The body of a robot joint, 1,500 a year, holds motor and gear on one axis; sizes are in mm, heights from its rear face. From behind come a carrier (register 58.4, 1 deep; four M2 screws from 0° and a 2 mm dowel at 7.5°, on circle 54), a stator 50 across at 4.5 to 12.5 with a key of radius 1 at 127.5°, and a shaft bearing 27 across at 17.5 to 21.5 plus 0.8 for its washer; a seal 26 across sits at 23 to 27. A steel gear flange seats at 16, its 47.5 bore usable from 0.78 to 2.5 above that, and stays centred under 6.8 kN, with twelve M2 x 14 screws from behind reaching 6 past the seat (circle 54.2; 22.5°, 52.5°, 67.5° per quarter), a dowel at 277.5°, twelve M2.5 from the front (54.5, every 30° from 15°) and twelve radially at 10.7 into the 60 outside.

Aluminium 6061-T6 keeps the body light and carries the stator's heat outward. It is turned from tube, with gear pilot, seat face, bearing seat and carrier register in one chucking, so the gear follows the shaft.

The pilot is 47.49 mm and 2.1 mm tall. Less the flange's 0.78 mm rebate and lead-ins of 0.2 and 0.3 mm, it bears over 0.82 mm: 6800 / (47.5 × 0.82) = 175 MPa on average and 222 at the worst point, against a yield of about 240.

M2 x 14 screws that reach 6 mm past the seat need their heads 8 mm below it. So four pockets, 8 mm deep, are milled from the rear. They open into the stator's bore, save weight and leave 0.85 mm of outer wall. They end below the radial threads, whose holes stop 1.2 mm short of the stator's bore.

The stator stops against a 47.6 mm shoulder. A neck with a 1.3 mm wall carries the bearing through the middle of the gear flange.

The model, in CadQuery:

```python
"""Motor housing: origin in its rear face. Heights named _Z, except RADIAL_Z, count from 17.5 below that face."""

from math import cos, radians, sin
import cadquery as cq

COVER_Z = 4.5
HOUSING_Z = COVER_Z + 13
FLANGE_Z = HOUSING_Z + 16
RING_Z = FLANGE_Z + 2
SHOULDER_Z = RING_Z + 11
BODY_D = 60  # body pilot, h7
RING_CIRCLE = 54.5
RING_HOLES = 12
RING_START = 15
RADIAL_HOLES, RADIAL_BELOW, RADIAL_THREAD, RADIAL_DRILL = 12, 18.3, 3, 3.8  # M2.5; RADIAL_BELOW counts down from SHOULDER_Z
M2 = 2
M2_PITCH = 0.4
M25, M25_PITCH, M25_MOUTH = 2.5, 0.45, 2.9
TAP_LEAD = 0.8  # drilled length under a thread
DOWEL_D = 2
DOWEL_L = 8
GLUE_PLAY = 0.04
EDGE, LEAD = 0.2, 0.3
SCREW_CIRCLE = 54  # carrier screws and the carrier's dowel
FLANGE_BORE = 47.5
CENTRING_PLAY = 0.01  # on the diameter, a js6 pilot in an H5 bore
GEAR_CIRCLE = 54.2
GEAR_SCREW_STARTS = (22.5, 52.5, 67.5)
GEAR_HOLE_D = 2.4
GEAR_DOWEL_ANGLE = 277.5
GEAR_DOWEL_Z = 30
STATOR_D = 50
STACK = 8
STATOR_Z = 22
KEY_ANGLE = 127.5
KEY_R = 1
SHAFT_BEARING = (20, 27, 4)
FRONT_BEARING_Z = 35
SHAFT_SEAL = (20, 26, 4)
SHAFT_SEAL_Z = 40.5
WASHER_ROOM = 0.8
HOUSING_H = FLANGE_Z - HOUSING_Z
REGISTER_D, REGISTER_DEPTH = 58.4, 1  # the register centres the carrier
STATOR_STOP_D, WALL_Z, PILOT_H, NECK_D = 47.6, 33.3, 2.1, 29.6
ABUTMENT_D = 24.4  # the shoulder behind a shaft bearing's outer ring
RING_THREAD, CARRIER_THREAD = 5.8, 4.4
POCKETS, POCKET_FROM, POCKET_TO, POCKET_R, POCKET_DEPTH = 4, 16, 79, 2.05, 8
CARRIER_SCREWS = 4
CARRIER_DOWEL_ANGLE = 7.5
CARRIER_DOWEL_H = 1.3


def polar(r, angle):
    return r * cos(radians(angle)), r * sin(radians(angle))


def spaced(count, start=0):
    return [start + 360 * k / count for k in range(count)]


def on_circle(d, angles):
    return [polar(d / 2, a) for a in angles]


RING_ANGLES = spaced(RING_HOLES, RING_START)
GEAR_SCREW_ANGLES = [turn + start for turn in spaced(POCKETS) for start in GEAR_SCREW_STARTS]


def chamfered(corners):
    """A closed outline from corners (r, z); a third number chamfers that corner."""
    points = []
    for k, (r, z, *size) in enumerate(corners):
        for other in (corners[k - 1], corners[(k + 1) % len(corners)]) if size else ():
            way = cq.Vector(other[0] - r, other[1] - z).normalized() * size[0]
            points.append((r + way.x, z + way.y))
        if not size:
            points.append((r, z))
    return points


WASHER_SEAT_Z = FRONT_BEARING_Z + SHAFT_BEARING[2] + WASHER_ROOM
NECK_H = SHAFT_SEAL_Z + SHAFT_SEAL[2] - HOUSING_Z
PILOT_R = (FLANGE_BORE - CENTRING_PLAY) / 2
HOUSING_SECTION = [
    (REGISTER_D / 2, 0, EDGE), (BODY_D / 2, 0, EDGE / 2), (BODY_D / 2, HOUSING_H, EDGE), (PILOT_R, HOUSING_H),
    (PILOT_R, HOUSING_H + PILOT_H, LEAD), (NECK_D / 2, HOUSING_H + PILOT_H, 2 * LEAD), (NECK_D / 2, NECK_H, LEAD),
    (SHAFT_SEAL[1] / 2, NECK_H, LEAD), (SHAFT_SEAL[1] / 2, SHAFT_SEAL_Z - HOUSING_Z), (ABUTMENT_D / 2, SHAFT_SEAL_Z - HOUSING_Z),
    (ABUTMENT_D / 2, WASHER_SEAT_Z - HOUSING_Z), (SHAFT_BEARING[1] / 2, WASHER_SEAT_Z - HOUSING_Z), (SHAFT_BEARING[1] / 2, WALL_Z - HOUSING_Z, 2 * LEAD),
    (STATOR_STOP_D / 2, WALL_Z - HOUSING_Z, 4 * LEAD), (STATOR_STOP_D / 2, STATOR_Z + STACK - HOUSING_Z),
    ((STATOR_D + GLUE_PLAY) / 2, STATOR_Z + STACK - HOUSING_Z), ((STATOR_D + GLUE_PLAY) / 2, REGISTER_DEPTH, LEAD), (REGISTER_D / 2, REGISTER_DEPTH)]
RADIAL_Z = SHOULDER_Z - RADIAL_BELOW - HOUSING_Z
GEAR_DOWEL_DEPTH = FLANGE_Z - GEAR_DOWEL_Z
CARRIER_DOWEL_DEPTH = DOWEL_L - CARRIER_DOWEL_H
KEYWAY_DEPTH = STATOR_Z + STACK + EDGE - HOUSING_Z


def housing_pocket():
    """Lightens the wall behind the stator, and gives room to the heads of the gear screws."""
    middle = GEAR_CIRCLE / 2
    inside, outside = middle - 2 * POCKET_R, middle + POCKET_R

    def beside(r, angle, side):
        (x, y), (dx, dy) = polar(r, angle), polar(side, angle + 90)
        return x + dx, y + dy

    return (
        cq.Workplane("XY")
        .moveTo(*beside(inside, POCKET_FROM, -POCKET_R))
        .lineTo(*beside(middle, POCKET_FROM, -POCKET_R))
        .tangentArcPoint(polar(outside, POCKET_FROM), relative=False)
        .tangentArcPoint(polar(outside, POCKET_TO), relative=False)
        .tangentArcPoint(beside(middle, POCKET_TO, POCKET_R), relative=False)
        .lineTo(*beside(inside, POCKET_TO, POCKET_R))
        .close()
        .extrude(POCKET_DEPTH)
    )


def radial_hole():
    """A tapped hole along +x, with its countersunk mouth at the body's surface."""
    surface = BODY_D / 2
    thread_r, drill_r = M25 / 2, (M25 - M25_PITCH) / 2
    return (
        cq.Workplane("XZ", origin=(0, 0, RADIAL_Z))
        .polyline([
            (surface + EDGE, 0), (surface + EDGE, M25_MOUTH / 2 + EDGE),
            (surface - M25_MOUTH / 2 + thread_r, thread_r), (surface - RADIAL_THREAD, thread_r),
            (surface - RADIAL_THREAD, drill_r), (surface - RADIAL_DRILL, drill_r), (surface - RADIAL_DRILL, 0)])
        .close()
        .revolve(360, (0, 0), (1, 0))
    )


housing = cq.Workplane("XZ").polyline(chamfered(HOUSING_SECTION)).close().revolve(360, (0, 0), (0, 1))

pocket = housing_pocket()
for angle in spaced(POCKETS):
    housing = housing.cut(pocket.rotate((0, 0, 0), (0, 0, 1), angle))

radial = radial_hole()
for angle in spaced(RADIAL_HOLES):
    housing = housing.cut(radial.rotate((0, 0, 0), (0, 0, 1), angle))

rear = cq.Workplane("XY")
register = cq.Workplane("XY", origin=(0, 0, REGISTER_DEPTH))
flange = cq.Workplane("XY", origin=(0, 0, HOUSING_H))

ring_points = flange.pushPoints(on_circle(RING_CIRCLE, RING_ANGLES))
housing = housing.cut(ring_points.circle(M25 / 2).extrude(-RING_THREAD))
housing = housing.cut(ring_points.circle((M25 - M25_PITCH) / 2).extrude(-(RING_THREAD + TAP_LEAD)))

housing = housing.cut(
    rear.pushPoints(on_circle(GEAR_CIRCLE, GEAR_SCREW_ANGLES)).circle(GEAR_HOLE_D / 2).extrude(HOUSING_H + 1))

# the stator's keyway
housing = housing.cut(
    rear.pushPoints([polar(STATOR_D / 2 - KEY_R, KEY_ANGLE)])
    .slot2D(4 * KEY_R, 2 * KEY_R, KEY_ANGLE)
    .extrude(KEYWAY_DEPTH))

carrier_points = register.pushPoints(on_circle(SCREW_CIRCLE, spaced(CARRIER_SCREWS)))
housing = housing.cut(carrier_points.circle(M2 / 2).extrude(CARRIER_THREAD))
housing = housing.cut(carrier_points.circle((M2 - M2_PITCH) / 2).extrude(CARRIER_THREAD + TAP_LEAD))

housing = housing.cut(
    flange.pushPoints(on_circle(GEAR_CIRCLE, [GEAR_DOWEL_ANGLE]))
    .circle(DOWEL_D / 2)
    .extrude(-(GEAR_DOWEL_DEPTH + TAP_LEAD)))
housing = housing.cut(
    register.pushPoints(on_circle(SCREW_CIRCLE, [CARRIER_DOWEL_ANGLE]))
    .circle(DOWEL_D / 2)
    .extrude(CARRIER_DOWEL_DEPTH + TAP_LEAD))

result = housing
```
